A welded polypropylene filter housing needs a colour code visible from all round, which also covers the weld's flash, helps to hold the two halves together and takes up to 100 N·mm from the fingers. Measured from the membrane's plane, the upper half has a step at z = 1.8 mm from radius 13.75 to 14.25 mm, under a flat band at z = 2.55 mm that must stay bare, and its skirt runs down at 14.25 mm to an end at z = −1.3 mm, bevelled at 30° to the axis. The lower half's edge, radius 13.44 mm there, has a step beneath it at z = −2.1 mm, reaching in to 12.6 mm and open at the floor, z = −2.7 mm, except for a 12° pad that fills it; 2,000,000 are needed a year, at most 34 mm across.

Moulding the ring round the finished housing lets it fuse to both halves and fill round the flash. Blue PP is chosen because it bonds to the housing's own plastic.

The section is a C. Its upper lip is 0.6 mm thick and reaches 0.5 mm over the skirt; its lower lip, also 0.6 mm thick, reaches about 0.7 mm under the lower half. They give the halves a second hold beside the weld.

The top stops at z = 2.4 mm, which leaves the flat band bare for the mould steel to shut on. The outside is 30 mm across, with 1° of draft. Below z = −0.8 mm it runs in at 30°, parallel to the skirt's bevel, which keeps the wall there even.

The ring is cut away round the 12° pad, which keys it against the fingers' twist. Beside the pad only about 0.4 mm of wall is left, the place to watch for short filling.

CAD program (build123d, mm):

```python
"""Rim ring."""

from math import radians, tan
from build123d import *

DRAFT = 1  # degrees
FLANGE_R, SKIRT_R, SKIRT_TOP, SKIRT_BEVEL = 14.25, 13.1, 1.8, 0.3
SHEAR, WELD_L = 0.3, 1.4  # interference a side, drawn as moulded, and its length; it melts in the weld
PILOT_L = 0.5
STOP_Z = 0.8
SLOPE_H = 0.2  # slope from the pilot to the weld, where the melt starts
CORNER = 0.2  # radius in the steps of the rim
BAND_R = 13.75
FLOOR_T = 2.7
LIP_R, LIP_T, STEP_DRAFT = 12.6, 0.6, 5  # step for the ring's lower lip
PAD_ARC = 12  # degrees; a pad bridges the step, so that the gate feeds the floor's full thickness
RING_D, RING_TOP, RING_H, RING_ROUND = 30, 2.4, 3.2, 0.3
RING_BEVEL = 30  # degrees; runs in under the outer wall, down to the floor
RING_FOOT = RING_TOP - RING_H


def lean(height, angle=DRAFT):
    return height * tan(radians(angle))


def skirt_r(z):
    """Radius of the skirt's drafted bore at height z."""
    return SKIRT_R + lean(STOP_Z - z)


def corners(sketch, *points):
    """The sketch's vertices at these (radius, height) points."""
    return [sketch.vertices().sort_by_distance((r, z, 0))[0] for r, z in points]


PILOT_Z = STOP_Z - PILOT_L
WELD_TOP = PILOT_Z - SLOPE_H
SKIRT_BOTTOM = WELD_TOP - WELD_L
WELD_R = skirt_r(SKIRT_BOTTOM) + SHEAR
UPPER_STEP = [(BAND_R, SKIRT_TOP), (FLANGE_R, SKIRT_TOP)]
SKIRT_END = [(FLANGE_R, SKIRT_BOTTOM + lean(SKIRT_BEVEL, 90 - RING_BEVEL)), (FLANGE_R - SKIRT_BEVEL, SKIRT_BOTTOM)]
WELD_FOOT = (WELD_R, SKIRT_BOTTOM)
STEP_Z = LIP_T - FLOOR_T
LOWER_STEP = [(LIP_R + lean(LIP_T, STEP_DRAFT), STEP_Z),
              (WELD_R - lean(SKIRT_BOTTOM - STEP_Z, STEP_DRAFT), STEP_Z)]
FLOOR_EDGE = (LIP_R, -FLOOR_T)


def gate_pad():
    """Fills the outlet half's step at +Y."""
    with BuildPart() as pad:
        with BuildSketch(Plane.YZ.rotated((0, 0, -PAD_ARC / 2))):
            Polygon(FLOOR_EDGE, (WELD_R - lean(FLOOR_T + SKIRT_BOTTOM), -FLOOR_T), WELD_FOOT, (LIP_R, SKIRT_BOTTOM),
                    align=None)
        revolve(axis=Axis.Z, revolution_arc=PAD_ARC)
    return pad.part


top_edge = (RING_D / 2 - lean(RING_H), RING_TOP)
bottom_edge = (RING_D / 2 - lean(RING_FOOT + FLOOR_T, RING_BEVEL), -FLOOR_T)
with BuildPart() as ring:
    # Two lips grip the halves, and the weld's flash is buried under the skirt
    with BuildSketch(Plane.XZ) as section:
        Polygon(
            bottom_edge, (RING_D / 2, RING_FOOT), top_edge, (BAND_R, RING_TOP), *UPPER_STEP, *SKIRT_END,
            WELD_FOOT, *LOWER_STEP[::-1], FLOOR_EDGE,
            align=None)
        fillet(corners(section, top_edge), RING_ROUND)
        fillet(corners(section, bottom_edge, *UPPER_STEP, *LOWER_STEP), CORNER)
    revolve(axis=Axis.Z)
    add(gate_pad(), mode=Mode.SUBTRACT)

result = ring.part
```
